- Forms one half of the latitude pivot in a telescope mount, and takes the head of the M5 x 35 cap screw that clamps the joint.
- From the cheek's outer face inwards: a square recess 11.2 mm wide, 6.5 deep, corner radius 3; an 8 mm bore through the remaining 3.5 mm; a 1 mm washer with an 8.3 mm bore; then an 8 mm bore in a swinging block 28 mm wide.
- A matching threaded part enters that block from the other side by 9.5 mm.
- The block swings through 80° on it, with up to about 800 N across the shank.
- Nothing may stand out from the cheek, and the swing must not loosen the screw.
- 400 a year, used outdoors.

If the block could drag the bush round, it would work the clamp screw loose. So the head is an 11 mm square that fills the cheek's recess with 0.1 mm of play on each side, and only the round shank meets the block.

The shank is 7.95 mm across and 14 mm long. After the cheek and washer, 9.5 mm of it carries the block, which leaves a 9 mm gap to the part from the other side.

A 5.5 mm hole clears the screw. The 9 mm counterbore is 5 mm deep, so the screw's head lies flush with the cheek. The shank's wall is then 1.2 mm, and 800 N over its 26 mm² gives about 31 N/mm² in shear, which is little for steel. Bending weighs more: the cheek's bore supports the shank as far as the cheek's inner face, the middle of the block's 9.5 mm lies 5.75 mm beyond that, and 800 N x 5.75 mm over a section modulus of 38 mm³ gives about 121 N/mm². That is under a third of the yield point of cold-drawn free-cutting bar, so the shank holds.

It is turned from free-cutting steel bar, the square is milled, and the surface is blackened.

CAD program (CadQuery, mm):

```python
"""Pivot bush.

z = 0 is the floor of the cheek's square recess. The cheek's outer face is at
z = 6.5, and the shank points inwards, to -z.
"""

import cadquery as cq

CLEAR = {2: 2.4, 3: 3.4, 4: 4.5, 5: 5.5, 6: 6.6}
COUNTERBORE = {2: 4.4, 3: 6, 5: 9, 6: 12}
PLAY, EDGE = 0.05, 0.5
SQUARE = 11
SQUARE_R = 3
SQUARE_H = 6.5
PIVOT_D = 8
PIVOT_L = 14
PIVOT_M = 5

pivot = (
    cq.Workplane("XY")
    .circle((PIVOT_D - PLAY) / 2)
    .extrude(-PIVOT_L)
    .faces("<Z")
    .chamfer(EDGE)
)

bush = (
    cq.Workplane("XY")
    .box(SQUARE, SQUARE, SQUARE_H, centered=(True, True, False))
    .edges("|Z")
    .fillet(SQUARE_R)
    .union(pivot)
    .faces(">Z")
    .workplane(origin=(0, 0, SQUARE_H))
    .cboreHole(CLEAR[PIVOT_M], COUNTERBORE[PIVOT_M], PIVOT_M)
)

result = bush
```
